- Purpose: hold a diode laser upright on the front of an engraver's carriage, and let the user slide it up and down by hand to focus.
- Laser body: 33 mm square, 70 mm long, 0.3 kg. It needs 25 mm of height adjustment and must stay upright throughout.
- Behind: a flat acrylic plate 8 mm thick (sorted to 7.7 to 8.3) with 3.4 mm holes. From the bracket's centre they are at ±9 mm in rows 17 mm up and 22 mm down, with one more in the middle of the lower row. They are reached only from behind the plate.
- Beside it, axle heads on 10 mm washers stand 6 mm proud of the plate, at ±34 mm, 48 mm up and 12 mm down.
- The laser's back must lie flat, with nothing protruding.
- Indoors, warm from the laser, handled often.
- 3,000 needed yearly.

A square body that slides needs a constant section, so I saw the bracket from extruded 6063-T6 channel, 40 mm wide and 66 high. It is then drilled, tapped, tumbled and anodised. Aluminium also takes heat from the laser.

Between the 3 mm flanges there is 34 mm, half a millimetre of play on each side of the body. Each flange has two M3 threads for thumb screws, in rows 28 mm apart. Both rows grip a 70 mm body over about 36 mm of slide, so it stays upright over the 25 mm asked.

The back is 4.5 mm thick, one and a half diameters of M3, and is tapped to match the plate's five holes. An M3 x 12 screw through 8 mm of plate enters it by 4 mm and stays below the surface, so the laser lies flat.

The side threads sit 9 mm off the plate. A 9 mm thumb head there comes within 4.5 mm of the plate, lower than the tops of the axle heads, but its row is 7 mm further down than theirs. With M3 x 8 thumb screws (collar 2.5 mm, head 3 mm thick) backed out flush with the flange's inner face, the lower heads clear the axle heads by over 1 mm. Withdrawn altogether, they would catch by about 0.3 mm in the last turn or two, so the thumb screws go in before the bracket is mounted. The long edges have a 0.5 mm radius for hands.

The part in CadQuery (millimetres):

```python
"""Laser bracket. The origin is the middle of the face that lies on the plate; y is up, z points away from the plate."""

import cadquery as cq

M3 = 3
BRACKET_W, BRACKET_H, BRACKET_DEPTH, BRACKET_FLANGE_T = 40, 66, 13, 3
BRACKET_BACK_T = 4.5  # 1.5 diameters of M3
BRACKET_EDGE_R = 0.5
BRACKET_HOLES_W, BRACKET_HOLE_ROWS = 18, (17, -22)
THUMB_ROWS, THUMB_Z = (9, -19), 9  # the lower heads pass just below the axles' heads
SIDES = (-1, 1)
BRACKET_SCREWS = [*[(s * BRACKET_HOLES_W / 2, BRACKET_HOLE_ROWS[0]) for s in SIDES], (0, BRACKET_HOLE_ROWS[1])]
BRACKET_HOLES = [*BRACKET_SCREWS, *[(s * BRACKET_HOLES_W / 2, BRACKET_HOLE_ROWS[1]) for s in SIDES]]


def bracket_section():
    """The channel, with its back on x = 0."""
    return (
        cq.Sketch()
        .push([(BRACKET_DEPTH / 2, 0)])
        .rect(BRACKET_DEPTH, BRACKET_W)
        .reset()
        .push([(BRACKET_BACK_T + BRACKET_DEPTH / 2, 0)])
        .rect(BRACKET_DEPTH, BRACKET_W - 2 * BRACKET_FLANGE_T, mode="s")
        .reset()
        .vertices()
        .fillet(BRACKET_EDGE_R)
        .reset()
    )


bracket = (
    cq.Workplane("ZX")
    .placeSketch(bracket_section())
    .extrude(BRACKET_H / 2, both=True)
    .copyWorkplane(cq.Workplane("XY", origin=(0, 0, BRACKET_DEPTH)))
    .pushPoints(BRACKET_HOLES)
    .hole(M3)
    .copyWorkplane(cq.Workplane("YZ", origin=(BRACKET_W / 2, 0, 0)))
    .pushPoints([(y, THUMB_Z) for y in THUMB_ROWS])
    .hole(M3)
)

result = bracket
```
